At each end of a slide's centre rail, something must keep the two roller cages from creeping out of their grooves. We need 8,000 a year, two per slide.

Take the rail's centre line and the roller height as datum. The rail's end face is 23 wide and reaches 5 above the datum and 7.5 below. It has two M3 threads, 6 either side of centre at roller height, for screws 6 long under the head. Each cage's end reaches inward to 10.25 from the centre line. Moving guides pass at 13, and the table passes 6.5 above the datum. At the front, a moving plate stops 5 mm from the rail's end.

A cage only leans on the part with the friction of slipping rollers. Expect oil mist and no regular cleaning.

The load is only friction, so a flat plate is enough. It is stamped from 2.5 mm stainless 304 strip, which needs no coating against damp, and tumbled to take off the burr.

The width does the work. At 22.5 mm the plate reaches 11.25 mm from the centre line, so it overlaps each cage by 1 mm and still clears the moving guides by 1.75 mm. At 10 mm high it ends level with the rail's top and stays 2.5 mm above the rail's seat.

Two 3.4 mm holes, 12 mm apart, take the M3 screws, which keep 3.5 mm of thread in the rail. The outline is symmetrical, so the plate fits either end and either way round. Its corners have a 1.5 mm radius.

The part in FreeCAD (millimetres):

```python
"""Roller stopper, drawn lying flat: height along x, width along y, thickness along z.

The origin is on the datum, midway between the screw holes, on one face of the plate.
"""

import FreeCAD as App
import Part
from FreeCAD import Vector

CLEARANCE = {3: 3.4, 5: 5.5, 6: 6.6}
STOPPER_W, STOPPER_H, STOPPER_T, STOPPER_R = 22.5, 10, 2.5, 1.5
STOPPER_SCREW = 3
STOPPER_SCREW_Y = 6
SIDES = (-1, 1)

plate = Part.makeBox(STOPPER_H, STOPPER_W, STOPPER_T, Vector(-STOPPER_H / 2, -STOPPER_W / 2, 0))
corners = [
    e for e in plate.Edges
    if e.BoundBox.ZLength > STOPPER_T / 2
]
plate = plate.makeFillet(STOPPER_R, corners)

holes = [
    Part.makeCylinder(CLEARANCE[STOPPER_SCREW] / 2, STOPPER_T + 2, Vector(0, s * STOPPER_SCREW_Y, -1))
    for s in SIDES
]
stopper = plate.cut(holes)

result = stopper.Solids[0]
Part.show(result)
```
